This piece joins the two fixed rails of a lift mast near the top and anchors the lifting chains. Take x from the mast's centreline and y outward from the rails' rear faces. The rails' flanges run from x = 272 to 312 on each side. A 12 mm gusset at x = ±292 will stand on top of the tie and reach y = 65.

Two M12 chain adjusters pull up with 8 kN each at x = ±165, y = 93. A 10 mm cable tensioner tube slides through at x = -141, y = 93. An M18 hose anchor sits at x = 105, y = 70. The moving masts pass between the rails and reach out to y = 35, with a hose elbow at x = -65 that reaches y = 39.5, and a control cabinet starts at y = 115. Indoor use, 200 a year.

Between the passing masts and the cabinet there are 80 mm. I use 66 of them, from y = 42 to 108, which leaves 7 mm on either side. At the hose elbow, though, a straight edge would leave only 2.5 mm, which roller play and welding can use up. So the edge is cut back there to y = 47, from x = -90 to -40, for 7.5 mm. The 61 mm of width that remain are still more than at the hose anchor's hole. At the ends the plate steps back to y = 0 to reach the rails' flanges for welding.

Treated as a simple beam on the gussets, each chain bends it with 8 kN × 127 mm = 1.02 kN·m, constant between the chains. The weakest section is at the hose anchor's 19 mm hole, where 47 mm of width remains. In 25 mm plate that sees about 210 MPa. In 20 mm it would see 325, too close to S355's yield.

The plate is laser-cut, with its holes drilled in a jig: 13 mm for the adjusters, 10.5 for the sliding tube. The outer corners are rounded to 40 mm, and it is powder coated after welding.

The part in build123d (millimetres):

```python
"""Outer tie. Its underside lies on z = 0. The rails' rear faces are at y = 550 here, and y runs toward them: the brief's y is 550 less this one."""

import math
from build123d import *

CHANNEL_D = 100
CHANNEL_W = 40
MAST_Y = 600
OUTER_X = 312  # outside of the web
MAST_BACK = MAST_Y - CHANNEL_D / 2
HEAD_T = 25
HEAD_OPENING = 512
CHAIN_X = 165
CHAIN_R = 38
CHAIN_GROOVE = 16
CABLE_GROOVE = 40
HEAD_SHEAVE = (495, 2018)
HEAD_CABLE_X = CHAIN_X + CHAIN_GROOVE - CABLE_GROOVE
HOSE_D = 17
MOVING_RUN = (-66, 526)
PULLEY_SKEW = 15
PULLEY_TREAD = 160
CABINET_BACK = 435
PITCHES = {3: 0.5, 4: 0.7, 5: 0.8, 6: 1, 8: 1.25, 10: 1.5, 12: 1.75, 16: 2}  # ISO 261 coarse
Z = Vector(0, 0, 1)
CUT = Mode.SUBTRACT
SIDES = (-1, 1)


def polar(r, degrees, centre=(0, 0)):
    return centre[0] + r * math.cos(math.radians(degrees)), centre[1] + r * math.sin(math.radians(degrees))


def pair(*spots):
    """Spots left and right of the middle."""
    return [(s * p[0], *p[1:]) for p in spots for s in SIDES]


def symmetric(half):
    """A whole outline from its right half."""
    return [p for p in half if p[0]] + [(-p[0], *p[1:]) for p in reversed(half) if p[0]]


def outline(corners):
    """A face from corners (u, v) or (u, v, radius), and arcs through points (u, v, None)."""
    points, marks = [Vector(c[0], c[1]) for c in corners], []
    for k, (p, corner) in enumerate(zip(points, corners)):
        r = corner[2] if len(corner) > 2 else 0
        if not r:
            marks.append((p, r is None))
            continue
        a, b = (points[k - 1] - p).normalized(), (points[(k + 1) % len(points)] - p).normalized()
        half = math.acos(a.dot(b)) / 2
        marks += [(p + a * (r / math.tan(half)), False), (p + (a + b).normalized() * (r / math.sin(half) - r), True), (p + b * (r / math.tan(half)), False)]
    edges = []
    for k, (p, middle) in enumerate(marks):
        q, curved = marks[(k + 1) % len(marks)]
        if middle:
            edges.append(Edge.make_three_point_arc(marks[k - 1][0], p, q))
        elif not curved and (q - p).length > 1e-6:
            edges.append(Edge.make_line(p, q))
    return Face(Wire(edges))


def prism(corners, depth, plane=Plane.XY, mode=Mode.ADD):
    extrude(plane * outline(corners), depth, dir=plane.z_dir, mode=mode)


def turned(profile, start=(0, 0, 0), way=Z, mode=Mode.ADD):
    """Revolves corners (diameter, height) or (diameter, height, radius) about the line from start along way."""
    section = Plane.XZ * outline([(p[0] / 2, *p[1:]) for p in profile])
    add(Plane(start, z_dir=way) * Solid.revolve(section, 360, Axis.Z), mode=mode)


def on_top(spots, z):
    return [(*p, z) for p in spots]


JIG = []  # the holes that this piece takes in the drill jig


def drilled(d, spots, way, depth, tap=False, ream=False, blind=False, sink=0, pitch=None):
    """Holes from spots along way. depth is that of the thread, or of the full diameter; sink is a countersink's mouth."""
    pitch = pitch or PITCHES.get(d, 0)
    core = round(d - pitch + 0.01, 1) if tap else d
    deep = depth + 3 * pitch * (tap and blind)
    profile = [(0, 0), *([(sink, 0), (d, (sink - d) / 2)] if sink else [(d, 0)]), (d, depth)]
    profile += [(core, depth), (core, deep)] * (tap and blind) + [(0, deep + 0.3 * core * blind)]
    for spot in spots:
        turned(profile, spot, way, CUT)
        JIG.append(dict(at=Vector(spot), way=Vector(way), d=d, core=core, depth=depth, deep=deep, tap=tap, ream=ream, blind=blind, sink=sink, pitch=pitch))


def holes(d, spots, t, **how):
    """Drilled holes through a plate that lies on z = 0."""
    drilled(d, on_top(spots, t), -Z, t, **how)


REAR_RUN = HEAD_SHEAVE[0] - CHAIN_R
HOSE_R = (PULLEY_TREAD + HOSE_D) / 2
FIXED_RUN = polar(2 * HOSE_R, -PULLEY_SKEW, MOVING_RUN)
TENSION_TUBE_D = 10

inside = OUTER_X - CHANNEL_W
with BuildPart() as plate:
    prism(symmetric([(250, CABINET_BACK + 7, 40), (OUTER_X, 490, 40), (OUTER_X, MAST_BACK), (inside, MAST_BACK), (inside, HEAD_OPENING - 4, 5)]), HEAD_T)
    prism([(-90, HEAD_OPENING - 9, 4), (-40, HEAD_OPENING - 9, 4), (-40, HEAD_OPENING), (-90, HEAD_OPENING)], HEAD_T, mode=CUT)  # the hose elbow passes here
    holes(13, pair((CHAIN_X, REAR_RUN)), HEAD_T)
    holes(TENSION_TUBE_D + 0.5, [(-HEAD_CABLE_X, REAR_RUN)], HEAD_T)
    holes(19, [FIXED_RUN], HEAD_T)  # for the bulkhead union that anchors the hose

result = plate.part
```
